- One of two short axles on which a robot's wrist pitches. It is fixed in the wrist block and turns in the forearm.
- All positions are from the wrist's middle, outward.
- Block: a blind 10 mm seat from 7.6 to 21 mm. An M4 screw crosses it at 11 mm.
- A gear turns on it in a 10 mm bush, 21.2 to 36.2 mm.
- A collar of 10 mm bore, 39 to 45 mm, is locked to it by an M3 set screw.
- Forearm bush: 10 mm bore, 45.5 to 51 mm. The axle must be kept from sliding inward through it, with a 0.5 mm shim to set the play.
- A guard's inner face is at 54.5 mm.
- Load: 300 N across, at the forearm bush.
- No seals, indoor use. Yearly need: 200.

All four bores are 10 mm, so a plain pin ground to 9.96 mm serves them all. Stainless bright bar runs in bronze without a coating.

The 300 N acts 27 mm outside the block: 8.2 N m on a section modulus of 97 mm³ is 84 MPa, well below the steel's yield.

The M4 screw that is there anyway also holds the stub. It passes through a 4.1 mm cross hole at 11 mm, which stops the stub from turning or coming out. The hole lies inside the seat, away from the point of greatest bending.

A flat 5 mm long and 0.6 mm deep takes the collar's set screw, so its mark can't keep the gear's bush from coming off. The clip's groove, 7 mm in diameter, is at 51.6 mm. With the shim that leaves 0.1 mm of play, and no bending load passes through the groove. The stub ends at 54 mm, just short of the guard.

The part in FreeCAD (millimetres):

```python
"""Stub."""

import FreeCAD as App
import Part
from FreeCAD import Vector

RUN = 0.04
END_PLAY = 0.1
EDGE = 0.5  # lead-in chamfer
SHIM = 0.5  # DIN 988 shims are drawn at this thickness, and chosen from 0.1 to 1 to leave the end play
CLIPS = {6: (12, 0.7), 7: (14, 0.9), 8: (16, 1), 12: (23, 1.3)}  # DIN 6799, groove: outside, thickness
FLAT = 0.6  # depth of a set screw's flat
SIDE_T = 3
WASHER_T = 1
FORE_X = 45.5
FORE_OUT = FORE_X + SIDE_T
STUB_D = 10
STUB_START = 7.8
STUB_END = 54
BLOCK_SCREW_X = 11
STUB_HOLE = 4.1
WRIST_FLANGE_X = 38
WRIST_COLLAR_T = 6


def flat(radius, z0, z1, depth=FLAT):
    return Part.makeBox(depth + 1, 2 * radius, z1 - z0, Vector(radius - depth, -radius, z0))


def clip_groove(shaft, groove, z):
    width = CLIPS[groove][1] + 0.05
    outside = Part.makeCylinder(shaft, width, Vector(0, 0, z))
    return outside.cut(Part.makeCylinder(groove / 2, width, Vector(0, 0, z)))


STUB_CLIP_X = FORE_OUT + 2.5 + SHIM + END_PLAY
WRIST_COLLAR_X = WRIST_FLANGE_X + WASHER_T

shaft = Part.makeCylinder((STUB_D - RUN) / 2, STUB_END - STUB_START, Vector(0, 0, STUB_START))
shaft = shaft.makeChamfer(EDGE, [e for e in shaft.Edges if isinstance(e.Curve, Part.Circle)])
shaft = shaft.cut(Part.makeCylinder(STUB_HOLE / 2, 2 * STUB_D, Vector(-STUB_D, 0, BLOCK_SCREW_X), Vector(1, 0, 0)))
shaft = shaft.cut(flat(STUB_D / 2, WRIST_COLLAR_X + 0.5, WRIST_COLLAR_X + WRIST_COLLAR_T - 0.5))
shaft = shaft.cut(clip_groove(STUB_D, 7, STUB_CLIP_X))

result = shaft.removeSplitter()
Part.show(result)
```
